The upper arm of a 20 kg robot is a tube, and this piece joins it to the larger shoulder joint. Count distances from the joint's end face, positive toward the tube.

- Joint: a socket 178 mm outside and 160 inside for 20 mm, then 158 to 25 deep, with a smooth bore for a 2 mm O-ring. 23 countersunk M8 × 20 screws and a slot for an 8 mm pin, evenly spaced, sit 12 mm in.
- Tube: 105 mm outside, starting at 50. Its end is bored to 96 for 51 mm, and four M5 countersunk screws enter it 15 mm from the end, evenly spaced, the first at 45° to the joint's pin.
- A harness with a 20 mm plug passes through the middle.
- Worst brake stop: √(T² + 4M²) = 2,500 N m, so bending is at most 1,250.
- IP54, and visible from outside.
- One per robot, 400 robots a year.

I turn this from thick 6061-T6 tube in two chuckings, because both ends must share an axis and everything else is round.

The joint end is a spigot with a 12 mm wall, threaded for 23 M8. Clamped at 13 kN each, they hold 3,590 N m by friction, against 2,500. Its nose is stepped down by 2 mm in diameter and carries the O-ring, which thus clears the screw holes on its way in.

The tube end is a 95.8 mm spigot, 50 long, bonded with a 0.1 mm gap. If bond shear alone took the bending, it would see 1,250,000 / (π × 47.9² × 50) = 3.5 MPa. With an 81 mm bore, bending stress at its root is about 30 MPa. Four M5 threads back up the bond.

All 27 threaded holes open into the hollow arm, where the O-ring can't guard them. For IP54 their screws must go in with thread sealant.

Between them the outside sweeps in a hollow curve from 178 to 107 mm, and the bore tapers to follow it, which saves weight.

The part in FreeCAD (millimetres):

```python
"""Shoulder flare."""

import math
import FreeCAD as App
import Part
from FreeCAD import Vector

SPIGOT_PLAY = 0.06  # of the links' spigots
LEAD_IN = 0.5  # chamfer of bores and spigots
EDGE_BREAK = 0.4  # on cut edges that a hand meets
O_RING = dict(groove=2.7, deep=1.5, nose=4.5, step=1)  # on a spigot's nose, which is stepped down so that the ring clears the screw holes


def socket(d, bore, row, wall, m, count, pin):
    """A sealed spigot in a socket. A row of radial screws under a cover band clamps the two together; in one of its places a pin in a slot only clocks them"""
    return dict(d=d, bore=bore, row=row, pilot=row + m, nose=bore - 2 * O_RING["step"], long=row + m + O_RING["nose"],
                inside=bore - 2 * wall, m=m, count=count, pin=pin)


SHOULDER_SOCKET = socket(d=178, bore=160, row=12, wall=12, m=8, count=24, pin=8)
LAP, LAP_WALL, LAP_GAP = 50, 7, 0.1  # a fitting's bonded spigot in the tube
LAP_BORING = 0.5  # a side: the tube's ends are bored true
LAP_SCREWS, LAP_SCREW_AT = 4, 15  # how many, and how far from the tube's end
UPPER_TUBE = dict(d=105, wall=5, m=5)
SHOULDER_FLARE = dict(socket=SHOULDER_SOCKET, tube=UPPER_TUBE, collar=4, long=50, hollow=3)
ARC = "arc"


def corners(points):
    """A closed outline. A third number chamfers that corner; ARC marks the middle of an arc."""
    out = []
    for k, p in enumerate(points):
        if len(p) == 3 and p[2] != ARC:
            for q in (points[k - 1], points[(k + 1) % len(points)]):
                t = p[2] / math.dist(p[:2], q[:2])
                out.append((p[0] + (q[0] - p[0]) * t, p[1] + (q[1] - p[1]) * t))
        else:
            out.append(p)
    return out


def section(points):
    """The half section (r, z) of a round piece."""
    loop = corners(points)
    at = [Vector(p[0], 0, p[1]) for p in loop]
    edges = []
    for k in range(len(loop)):
        a, b, c = at[k - 2], at[k - 1], at[k]
        if len(loop[k - 1]) == 3:
            edges.append(Part.Arc(a, b, c).toShape())
        elif len(loop[k - 2]) == 2:
            edges.append(Part.LineSegment(a, b).toShape())
    return Part.Face(Part.Wire(edges))


def around(r, z, count, start=None):
    """Places round a barrel; z points outward."""
    first = 180 / count if start is None else start
    out = App.Placement(Vector(r, 0, z), App.Rotation(Vector(0, 1, 0), 90))
    return [App.Placement(Vector(), App.Rotation(Vector(0, 0, 1), first + 360 * k / count)) * out for k in range(count)]


def drill(part, places, d, depth):
    hole = Part.makeCylinder(d / 2, depth, Vector(0, 0, -depth))
    return part.cut([hole.transformed(p.toMatrix()) for p in places])


def screw_row(s, r, z):
    """The first place is left to the pin."""
    return around(r, z, s["count"], 0)[1:]


def seal_groove(s, z):
    """Floor radius, lower and upper flank of the O-ring's groove in a spigot under the shoulder z."""
    low = z - s["long"] + 1
    return s["nose"] / 2 - O_RING["deep"], low, low + O_RING["groove"]


def spigot_end(s, z):
    """The outline over a spigot under the shoulder z, from inside to outside."""
    r, nose, (floor, low, high) = (s["bore"] - SPIGOT_PLAY) / 2, (s["nose"] - SPIGOT_PLAY) / 2, seal_groove(s, z)
    end, pilot = z - s["long"], z - s["pilot"]
    return [(s["inside"] / 2, end, LEAD_IN), (nose, end, 0.3), (nose, low), (floor, low), (floor, high), (nose, high), (nose, pilot), (r, pilot, LEAD_IN), (r, z)]


def spigot_holes(s, z):
    return screw_row(s, s["bore"] / 2, z - s["row"])


def spigot_pin(s, z):
    return around(s["bore"] / 2, z - s["row"], 1, 0)


def spigot_wall(s):
    return (s["bore"] - s["inside"]) / 2


def lap_bore(t):
    return t["d"] / 2 - t["wall"] + LAP_BORING


def fitting_outline(f):
    """z = 0 is the socket's face; the tube begins at f["long"]."""
    s, t = f["socket"], f["tube"]
    r, collar, long, hollow = s["d"] / 2, f["collar"], f["long"], f["hollow"]
    lap, inside, neck = lap_bore(t) - LAP_GAP, t["d"] / 2 - t["wall"] - LAP_WALL, t["d"] / 2 + 1
    flare = [(r, collar), ((r + neck) / 2 - hollow, (collar + long - 2) / 2 - hollow, ARC), (neck, long - 2), (neck, long, EDGE_BREAK)]
    return [*spigot_end(s, 0), (r, 0, LEAD_IN), *flare, (lap, long), (lap, long + LAP, 1),
            (inside, long + LAP, LEAD_IN), (inside, long - 2), (s["inside"] / 2, collar)]


def lap_holes(r, z):
    return around(r, z, LAP_SCREWS)


f = SHOULDER_FLARE

s, t = f["socket"], f["tube"]
fitting = section(fitting_outline(f)).revolve(Vector(0, 0, 0), Vector(0, 0, 1), 360)
fitting = drill(fitting, spigot_holes(s, 0), s["m"], spigot_wall(s) + 0.5)
fitting = drill(fitting, spigot_pin(s, 0), s["pin"], spigot_wall(s) + 0.5)
fitting = drill(fitting, lap_holes(lap_bore(t), f["long"] + LAP_SCREW_AT), t["m"], LAP_WALL + 1)

result = fitting
Part.show(result)
```
